Below the sliding windows of a wafer-processing machine, a steel rail runs the length of the front. Lengthways positions are from the machine's loader end, heights from the floor.

- Fit between corner posts at 110 and 4,890.
- Closed box posts, 60 deep and 40 wide, are welded under it at 940 and on it at 1,040, at 735, 2,355, 3,530 and 4,265.
- A plastic window track is bonded to the front face from height 1,000 upward.
- Eight lift-off panels stand on a ledge below and are held to the front face by magnets 300 x 20, centred at height 962 and at 422.5, 1,005, 1,545, 2,085, 2,648.75, 3,236.25, 3,897.5 and 4,577.5.
- Behind each magnet's middle sits a magnetic switch, M12 x 1, put in from the rear. Its nose ends 1 behind the front face, and steel close round it would disturb it.
- Staff lean in over the rail: allow 1,000 N downward anywhere.
- 12 a year.

The front face has two jobs, one above the other: steel for the panel magnets from 952 to 972, and a bonding face for the window track from 1,000. A box section 100 high and 60 deep covers both and matches the posts. It is S235, sawn to 4,780, drilled, tapped and welded into the frame.

Each switch screws into an M12 x 1 thread in the rear wall and crosses the box. The hole before it in the front wall is 18, which keeps the steel 3 away from the switch all round. It costs the magnet 254 of its 6,000 mm², about 4% of its grip.

The wall is 3 thick. The widest bay is 1,620, so a person's 1,000 N in its middle gives 1,000 x 1.62/4 = 405 N m, about 19 MPa with the switch holes allowed for.

At each post a 6 mm hole goes through the lower and the upper wall. The posts are closed boxes, and the air heated by welding escapes through these into the rail.

CAD program (build123d, mm):

```python
"""Sill rail."""

from build123d import *

PX = (1, 0, 0)
NX = (-1, 0, 0)
PY = (0, 1, 0)
UP = (0, 0, 1)
CUT = Mode.SUBTRACT
STANDING = (Align.CENTER, Align.CENTER, Align.MIN)


def span(middle, size):
    return middle - size / 2, middle + size / 2


def mid(ends):
    return (ends[0] + ends[1]) / 2


LENGTH = 5000
SHEET = 10
JOINTS = (735, 1545, 2355, 3530, 4265)  # where the six modules meet
POST = 60
BEAM = 100
BOX_WALL = 3
FRONT_X = span(-50, POST)
CORNER_Y = (SHEET, SHEET + BEAM)
FRONT_Y = (CORNER_Y[1], LENGTH - CORNER_Y[1])
SILL_RAIL_Z = (940, 1040)
MULLIONS = (JOINTS[0], *JOINTS[2:])
SERVICE_JOINTS = (FRONT_Y[0], 735, 1275, 1815, 2355, 2942.5, 3530, 4265, FRONT_Y[1])
SERVICE_TOP = 984
SERVICE_Y = [mid(ends) for ends in zip(SERVICE_JOINTS, SERVICE_JOINTS[1:])]
MAGNET_Z = SERVICE_TOP - 22
PANEL_SWITCH_THREAD = (12, 1)


def facing(origin, way, across=None):
    """A place whose z points along way, and whose x points along across."""
    return Location(Plane(origin=origin, x_dir=across, z_dir=way))


def section_plane(x, y, z, axis):
    """The plane across a box's axis at its low end, with the box's sizes in that plane and along the axis."""
    along, u, v = {"X": (x, y, z), "Y": (y, z, x), "Z": (z, x, y)}[axis]
    origin = [min(ends) if name == axis else mid(ends) for name, ends in zip("XYZ", (x, y, z))]
    way, across = {"X": (PX, PY), "Y": (PY, UP), "Z": (UP, PX)}[axis]
    return Plane(origin, across, way), abs(u[1] - u[0]), abs(v[1] - v[0]), abs(along[1] - along[0])


def box_section(x, y, z, axis, wall=BOX_WALL):
    plane, u, v, length = section_plane(x, y, z, axis)
    with BuildSketch(plane) as outline:
        RectangleRounded(u, v, 2 * wall)
        RectangleRounded(u - 2 * wall, v - 2 * wall, wall, mode=CUT)
    extrude(outline.sketch, amount=length)


def rod(d, length, way=UP, *starts, mode=Mode.ADD):
    with Locations(*[facing(start, way) for start in starts or [(0, 0, 0)]]):
        Cylinder(d / 2, length, align=STANDING, mode=mode)


def bore(d, length, way=UP, *starts):
    rod(d, length, way, *starts, mode=CUT)


with BuildPart() as rail:
    box_section(FRONT_X, FRONT_Y, SILL_RAIL_Z, "Y")
    bore(PANEL_SWITCH_THREAD[0], BOX_WALL, PX, *[(FRONT_X[0], y, MAGNET_Z) for y in SERVICE_Y])
    bore(PANEL_SWITCH_THREAD[0] + 6, BOX_WALL, NX, *[(FRONT_X[1], y, MAGNET_Z) for y in SERVICE_Y])  # keeps the steel off the switch's face
    bore(6, BEAM, UP, *[(mid(FRONT_X), y, SILL_RAIL_Z[0]) for y in MULLIONS])  # these vent the posts while they are welded

result = rail.part
```
